When the base axis of a robot arm overruns, this piece turns with it and strikes a fixed finger; 300 a year are needed. Take the turning axis and the reducer's seat as zero: the piece hangs under a turning flange at z 26, whose M5 screws sit on a 132 circle at 15°, 45° and every 30° on, in the ring between a fixed body of 110 diameter and a bore of 154, whose floor is at z 0. It goes in from above, through a shaft seal whose free lip is 149 across. The finger is 12 × 12 in plan, centred 62 from the axis, with its top at z 13; it lies opposite the piece at mid-range, must be touched after about 163° either way, pushes back with 10.5 kN, and must otherwise pass freely.

A blow of 10.5 kN lands on a small edge, so I want a hard, tough steel: 42CrMo4, milled from flat bar, then quenched and tempered.

The foot is a ring sector from radius 57 to 74, which leaves 2 mm to the fixed body and 3 to the bore, and 0.5 to the seal's lip on the way in. It spans ±53° and so takes four of the flange's screws. At 66 mm radius, about 660 N m comes to 10 kN, or 2.5 kN a screw. Friction under an M5 screw holds only 1 to 1.5 kN, so in a full blow the piece slips by the play in its holes and the flange's, 0.5 mm each and so 1 mm at most, and the screws take the load in shear: 2,500 / 12.7 = 197 MPa in the thread's core, where class 8.8 bears about 480. After such a blow the four screws must be checked. The foot is 11 thick and ends at z 15, 2 above the finger. The screw heads are sunk 5.5, since the finger passes below them.

The post is 14 along the radius and 24 across, and reaches down to z 2, 2 above the floor. Its width sets the angle: half of it plus half the finger is 18 mm, about 17° at this radius. Bending at its root is at most 10,500 × 13 / (14 × 24² / 6) = 102 MPa, so the width isn't there for strength.

The model, in FreeCAD:

```python
"""J1 stop."""

import math
import FreeCAD as App
import Part
from FreeCAD import Vector

CLEARANCE = {3: 3.4, 4: 4.5, 5: 5.5, 6: 6.6, 8: 9, 10: 11}
COUNTERBORE = {3: 6, 4: 8, 5: 10, 6: 11}


def polar(r, angle):
    return r * math.cos(math.radians(angle)), r * math.sin(math.radians(angle))


def circle_of(pcd, count, first=0):
    return [polar(pcd / 2, first + 360 * k / count) for k in range(count)]


def ring_sector(inner, outer, start, stop, z):
    ends = [[Vector(*polar(r, angle), z) for angle in (start, (start + stop) / 2, stop)] for r in (inner, outer)]
    a, b = ends
    return Part.Face(Part.Wire([
        Part.Arc(*a).toShape(),
        Part.LineSegment(a[2], b[2]).toShape(),
        Part.Arc(*reversed(b)).toShape(),
        Part.LineSegment(b[0], a[0]).toShape(),
    ]))


def round_corners(prism, radius):
    """Rounds the upright edges of a prism."""
    uprights = [e for e in prism.Edges if abs(e.Vertexes[0].Z - e.Vertexes[-1].Z) > 1e-3]
    return prism.makeFillet(radius, uprights)


# Closed strain-wave unit with a hollow input shaft. Its body seats on z = 0; the wide flange,
# which is the outer ring of the crossed-roller bearing, is the output.
J1_UNIT = {"flange": 11, "output_pcd": 132, "output_screws": 12, "screw": 5, "length": 37}
TURRET_SCREW_AT = circle_of(J1_UNIT["output_pcd"], J1_UNIT["output_screws"], 180 / J1_UNIT["output_screws"])
STOP_FOOT_R, STOP_FOOT_ANGLE, STOP_FOOT_Z, STOP_SINK = (57, 74), 53, (15, J1_UNIT["length"] - J1_UNIT["flange"]), 5.5
J1_STOP_R, STOP_POST, STOP_POST_LOW, STOP_ROUND = 65, (14, 24), 2, 1.5  # the post's size along the radius and across it
STOP_SCREW_AT = [at for at in TURRET_SCREW_AT if at[0] > polar(J1_STOP_R, STOP_FOOT_ANGLE)[0]]

foot_height = STOP_FOOT_Z[1] - STOP_FOOT_Z[0]
foot = ring_sector(*STOP_FOOT_R, -STOP_FOOT_ANGLE, STOP_FOOT_ANGLE, STOP_FOOT_Z[0]).extrude(Vector(0, 0, foot_height))
foot = round_corners(foot, STOP_ROUND)

post = Part.makeBox(*STOP_POST, STOP_FOOT_Z[0] - STOP_POST_LOW,
                    Vector(J1_STOP_R - STOP_POST[0] / 2, -STOP_POST[1] / 2, STOP_POST_LOW))
post = round_corners(post, STOP_ROUND)

stop = foot.fuse(post).removeSplitter()

# The screws enter from below, with their heads sunk in the foot
for x, y in STOP_SCREW_AT:
    entry = Vector(x, y, STOP_FOOT_Z[0])
    stop = stop.cut(Part.makeCylinder(COUNTERBORE[J1_UNIT["screw"]] / 2, STOP_SINK, entry))
    stop = stop.cut(Part.makeCylinder(CLEARANCE[J1_UNIT["screw"]] / 2, foot_height + 1, entry))

result = stop
Part.show(result)
```
